This plate closes the underside of a spraying quadcopter's tail frame and is its tension flange. x is across, y rearward from the aircraft's middle, in mm.

Holes in the neighbours above:
- Side beams: M4 (±162, 108) and (±162, 143); 5 mm pins (±162, 120) and (±162, 131).
- Cross beam: M4 (±55, 261) and (±125, 261).
- Root blocks: M4 (±263.8, 215.7), (±210, 269.4), (±148, 275); M5 (±239.7, 239.7); 5 mm pin (±253.9, 225.6). Their outer corners are at (±213.6, 157), (±272.2, 215.7) and (±206.9, 281).
- Tail tray: M4 (±55, 322).

Leg sockets bolt up from below into the root blocks, M5 at (±148.4, 189.7) and (±189.1, 168.3).

The tank's rear wall is at y = 88 and bulges 4. Two stiff pads on it, 28 wide at x = ±80, stand 4 proud at this plate's height and centre the tank in the frame. The battery, 252 x 92, drops through at y = 190.

Full thrust pulls 2.6 kN along each side beam. Spray and washing. 1,000 a year.

Everything it joins lies in one plane, so a flat plate does the job: 3 mm 6061-T6, laser-cut and anodised. The laser cuts the screw holes with normal clearance. The six pin holes are drilled in a jig, because the pins set the frame square and carry the shear.

The front edge at y = 94 stays 6 mm off the tank's wall, or 2 when it bulges, and 2 off the pads, which centre the tank. Behind it a full-width bar runs to y = 138, and then an opening 282 x 103 mm lets the battery through with at least 5 mm all round.

Beside that opening the plate is narrowest, 41 mm. Less one screw hole, 2.6 kN over 109 mm² is 24 MPa.

The outline follows the root blocks, then a tongue 270 mm wide runs back to y = 335 to carry the tray. Three windows, 36 mm long, lighten the tongue.

CAD program (build123d, mm):

```python
"""Tail belly plate."""

import math
from collections import namedtuple
from build123d import *

Bore = namedtuple("Bore", "at along d depth thread", defaults=(0,))  # thread: the tapped depth
UP, DOWN = (0, 0, 1), (0, 0, -1)
SIDES = (1, -1)
PITCH = {2.5: 0.45, 3: 0.5, 4: 0.7, 5: 0.8, 6: 1, 10: 1.5, 20: 1}  # ISO metric coarse; M20 is fine
CLEAR = {2.5: 2.9, 3: 3.4, 4: 4.5, 5: 5.5, 6: 6.6, 10: 10.5}  # ISO 273 medium; M10 is close
ARM_Z = 510
BEAM_W = 40
BEAM_H = 66
PLATE_T = 3
FRAME_X, SIDE_END, END_Y = 142, 157, 281
BEAM_X, BEAM_Y = FRAME_X + BEAM_W / 2, END_Y - BEAM_W / 2
FRAME_LOW = ARM_Z - BEAM_H / 2
BELLY_Z = FRAME_LOW - PLATE_T
FACE_R, BLOCK_HALF = 345, 40
FACE_WALL = 12
WINDOW_R = 6
TONGUE_END, SIDE_SCREW_Y = 98, (108, 143)
SIDE_PIN_Y, FACE_PIN_ACROSS, FRAME_PIN = (120, 131), -20, (5, 10)
INNER_SCREW_X, OUTER_SCREW_X = 55, 125
FACE_SCREW_ACROSS, CORNER_SCREW = (-34, 42), (148, 275)
STUB_SCREW_R = FACE_R - FACE_WALL / 2
TANK_FRONT_BAR, TANK_REAR_BAR = 175, (94, 138)  # like the side beams, 6 clear of the tank, which bulges 4 when full
DECK_END, DECK_HALF, BELLY_END, BELLY_HALF = 345, 80, 335, 135
TRAY_SCREW_Y = 322
TAIL_WINDOWS = [((84, 36), 0), ((54, 36), 96), ((54, 36), -96)]  # size and x, under the tail tray
LEAD_SLOT, LEAD_SLOT_Y, LEAD_HOLE, PUMP_LEAD_Y = (56, 16), 294, 12, 297
SEAL_LAND = 1.5  # the tail deck reaches so far beyond the rear cover's seal
ANTENNA_AT = (196, 196)
WHIP_AT = (203, 188)
JACK_HOLE = 7
LEG_BEND_R = 60
LEG_SPLAY, LEG_RAKE = 16, 27.7
FOOT_D = 50
SKID_X, SKID_Z = (645 - FOOT_D) / 2, FOOT_D / 2
BEND_Y = (820 - FOOT_D) / 2 - LEG_BEND_R
SOCKET_SCREW = 23
CANOPY_ROWS = [(170, 175, 575, 118, 603, 66, 613, 44, 647), (285, 175, 575, 118, 603, 66, 613, 44, 647), (312, 175, 574, 118, 602, 66, 612, 44, 647),
               (332, 163, 569, 116, 597, 66, 606, 44, 633), (365, 146, 559, 109, 577, 66, 582, 44, 613), (397, 128, 551, 101, 555, 66, 557, 44, 594), (405, 114, 543, 93, 546, 66, 548, 43, 587)]
TAIL_ROWS = [(231, 175, 594, 130, 595, 85, 595, 40, 595), (325, 175, 594, 130, 595, 85, 595, 40, 595), (348, 175, 589, 130, 590, 85, 590, 40, 590),
             (368, 165, 584, 125, 585, 85, 585, 40, 585), (384, 146, 580, 115, 581, 80, 581, 40, 581), (392, 124, 575, 100, 576, 70, 576, 40, 576)]
Cover = namedtuple("Cover", "rows back blends well_y post post_top panel_top panel_h")
NOSE = Cover(CANOPY_ROWS, 178, (8, 11, 9, 13), 190, (100, 372), 548, 577, 73)
TAIL = Cover(TAIL_ROWS, 239, (5, 8, 8, 8), 252, (136, 357), 565, 571, 68)
WELL_X = 162
BATTERY_Y = 190
GUIDE_SCREW_X = 168
PUMP_X = 94
CAMERA_Y = -366
BRACKET_SCREW = 6
HUB_BOX = (56, 44, 16)
RTK_BOX = (50, 44, 15)
RADIO_BOX = (52, 24, 14)
HUB_AT = (-92, -214)
RTK_AT = (92, -214)
RADIO_AT = (0, -331)
BOX_EAR = 5


def sin(degrees):
    return math.sin(math.radians(degrees))


def cos(degrees):
    return math.cos(math.radians(degrees))


def tan(degrees):
    return math.tan(math.radians(degrees))


def on_arm(along, across):
    """A place on the rear left corner, from its distance along the arm and across it."""
    return ((along - across) * cos(45), (along + across) * cos(45))


def both_sides(points):
    return [(side * x, y) for x, y in points for side in SIDES]


def outline(points, plane=Plane.XY):
    """A face through corners (u, v) or (u, v, radius)."""
    edges, ends = [], []
    for before, here, after in zip([points[-1], *points], points, [*points[1:], points[0]]):
        corner = Vector(*here[:2])
        back, on = ((Vector(*p[:2]) - corner).normalized() for p in (before, after))
        radius, half = here[2] if len(here) > 2 else 0, back.get_angle(on) / 2
        ends.append((corner + back * (radius / tan(half)), corner + on * (radius / tan(half))))
        if radius:
            edges.append(Edge.make_three_point_arc(ends[-1][0], corner + (back + on).normalized() * (radius / sin(half) - radius), ends[-1][1]))
    edges += [Edge.make_line(a[1], b[0]) for a, b in zip(ends, [*ends[1:], ends[0]]) if (a[1] - b[0]).length > 1e-6]
    face = Face(Wire(edges))
    return plane * (face if face.normal_at().Z > 0 else -face)


def mirrored(half):
    """A whole outline from its right half."""
    return [*half, *((-p[0], *p[1:]) for p in reversed(half))]


def turned(points, axis=Axis.Z, arc=360):
    """A solid of revolution: (radius, height) about Z, or (length, radius) about X."""
    return Solid.revolve(outline(points, Plane.XY if axis == Axis.X else Plane.XZ), arc, axis)


def drill(bores):
    """Cuts holes in the part being built. A tapped one goes on at its core size, to the drill's point."""
    for bore in bores:
        core = bore.d - PITCH[bore.d] if bore.thread else bore.d
        mouth = [(bore.d / 2, 0), (bore.d / 2, bore.thread)] if bore.thread else []
        rest = [(core / 2, bore.thread), (core / 2, bore.depth), (0, bore.depth + 0.3 * core)] if bore.depth > bore.thread else [(0, bore.depth)]
        add(Plane(origin=bore.at, z_dir=bore.along) * turned([(0, 0), *mouth, *rest]), mode=Mode.SUBTRACT)


LEG_KNEE = Vector(BEND_Y + LEG_BEND_R * cos(LEG_RAKE), LEG_BEND_R * (1 + sin(LEG_RAKE)))
LEG_UP = Vector(-sin(LEG_RAKE), cos(LEG_RAKE))


def leg_plane(sx, sy):
    """The plane of a leg: x along the skid toward its end, y up the splay."""
    along, up = Vector(0, sy, 0), Vector(-sx * sin(LEG_SPLAY), 0, cos(LEG_SPLAY))
    return Plane(origin=(sx * SKID_X, 0, SKID_Z), x_dir=along, z_dir=along.cross(up))


def leg_run(z):
    """How far up the straight of a leg a height lies."""
    return ((z - SKID_Z) / cos(LEG_SPLAY) - LEG_KNEE.Y) / LEG_UP.Y


def on_leg(sx, sy, z, toward):
    """A plane square to a leg at a height, its x turned toward a direction."""
    plane = leg_plane(sx, sy)
    at, up = plane.from_local_coords(LEG_KNEE + LEG_UP * leg_run(z)), plane.x_dir * LEG_UP.X + plane.y_dir * LEG_UP.Y
    return Plane(origin=at, x_dir=Vector(toward) - up * up.dot(Vector(toward)), z_dir=up)


LEG_TOP = on_leg(1, 1, BELLY_Z, UP)
LEG_SCREWS = sorted(tuple(LEG_TOP.from_local_coords((0, side * SOCKET_SCREW, 0)))[:2] for side in SIDES)
BLOCK_SCREWS = [*(on_arm(STUB_SCREW_R, across) for across in FACE_SCREW_ACROSS), CORNER_SCREW]
BEAM_SCREWS = [(BEAM_X, y) for y in SIDE_SCREW_Y] + [(OUTER_SCREW_X, BEAM_Y)]
BLOCK_PIN = on_arm(STUB_SCREW_R, FACE_PIN_ACROSS)
FRAME_PINS = [*((BEAM_X, y) for y in SIDE_PIN_Y), BLOCK_PIN]
BLOCK_EDGE = [(SIDE_END + BLOCK_HALF / cos(45), SIDE_END), on_arm(FACE_R, -BLOCK_HALF), (FACE_R / cos(45) - END_Y, END_Y)]


def box_screws(size, at):
    return [(at[0] + side * (size[0] / 2 + BOX_EAR), at[1]) for side in SIDES]


BOX_SCREWS = [p for size, at in ((HUB_BOX, HUB_AT), (RTK_BOX, RTK_AT), (RADIO_BOX, RADIO_AT)) for p in box_screws(size, at)]
PLATE_TAPS = {"nose deck": [*((x, y, 3) for x, y in both_sides([(WELL_X, NOSE.well_y)])), *((-x, -y, 3) for x, y in BOX_SCREWS)],
              "nose belly": [(0, -CAMERA_Y + side * BRACKET_SCREW, 3) for side in SIDES],
              "tail deck": [(x, y, 3) for x, y in both_sides([(WELL_X, TAIL.well_y), (GUIDE_SCREW_X, BATTERY_Y)])],
              "tail belly": []}


def plate_bores(kind):
    jacks = both_sides({"nose deck": [ANTENNA_AT], "nose belly": [WHIP_AT]}.get(kind, []))
    return [*(Bore((x, y, PLATE_T), DOWN, d, PLATE_T + 1, PLATE_T + 1) for x, y, d in PLATE_TAPS[kind]),
            *(Bore((x, y, PLATE_T), DOWN, d, PLATE_T + 1) for d, places in ((JACK_HOLE, jacks), (FRAME_PIN[0], both_sides(FRAME_PINS))) for x, y in places)]


def lead_slot():
    return outline(mirrored([(LEAD_SLOT[0] / 2, LEAD_SLOT_Y + side * LEAD_SLOT[1] / 2, WINDOW_R) for side in (-1, 1)]))


def plate_sketch(kind):
    """One of the four plates that tie beams and root blocks together, drawn as for the tail."""
    end, level = kind.split()
    inner = [(FRAME_X, TANK_FRONT_BAR, 4), (FRAME_X, TONGUE_END, 4)] if end == "nose" else [(FRAME_X + 10, TANK_REAR_BAR[0])]
    start = TONGUE_END if end == "nose" else TANK_REAR_BAR[0]
    reach = {"nose deck": [(DECK_HALF, END_Y, 5), (DECK_HALF - 12, DECK_END, 10)], "tail deck": [],
             "nose belly": [(BELLY_HALF, END_Y, 3), (BELLY_HALF, BELLY_END, 12), (16, BELLY_END, 6), (16, 13 - CAMERA_Y, 4)],
             "tail belly": [(BELLY_HALF, END_Y, 3), (BELLY_HALF, BELLY_END, 12)]}[kind]
    with BuildSketch() as sheet:
        add(outline(mirrored([*inner, (FRAME_X + BEAM_W, start, 4), (FRAME_X + BEAM_W, SIDE_END, 1), *((*p, 1.5) for p in BLOCK_EDGE), *reach])))
        if end == "tail":
            well_end = TAIL.back - SEAL_LAND if level == "deck" else END_Y - BEAM_W
            add(outline(mirrored([(FRAME_X - 1, TANK_REAR_BAR[1], 6), (FRAME_X - 1, well_end, 6)])), mode=Mode.SUBTRACT)
        elif level == "belly":
            add(outline(mirrored([(FRAME_X - 16, TANK_FRONT_BAR + 16, 10), (FRAME_X - 16, END_Y - BEAM_W, 10)])), mode=Mode.SUBTRACT)
        holes = [(4, [*BEAM_SCREWS, *BLOCK_SCREWS, (INNER_SCREW_X, BEAM_Y)] + [(INNER_SCREW_X, TRAY_SCREW_Y)] * (level == "belly")), (5, [*LEG_SCREWS, on_arm(STUB_SCREW_R, 0)])]
        for size, places in holes:
            with Locations(both_sides(places)):
                Circle(CLEAR[size] / 2, mode=Mode.SUBTRACT)
        if end == "nose":
            add(lead_slot(), mode=Mode.SUBTRACT)
        if kind == "tail belly":
            add([Pos(x, (END_Y + BELLY_END) / 2 - 2) * rounded_face(size, 8) for size, x in TAIL_WINDOWS], mode=Mode.SUBTRACT)
        if kind == "nose belly":
            with Locations(both_sides([(PUMP_X, PUMP_LEAD_Y)])):
                Circle(LEAD_HOLE / 2, mode=Mode.SUBTRACT)
    return sheet.face()


def rounded_face(size, radius):
    return outline(mirrored([(size[0] / 2, -size[1] / 2, radius), (size[0] / 2, size[1] / 2, radius)]))


sketch = plate_sketch("tail belly")
thickness = PLATE_T
bores = plate_bores("tail belly")

with BuildPart() as plate:
    extrude(sketch, thickness, dir=UP)
    drill(bores)

result = plate.part
```
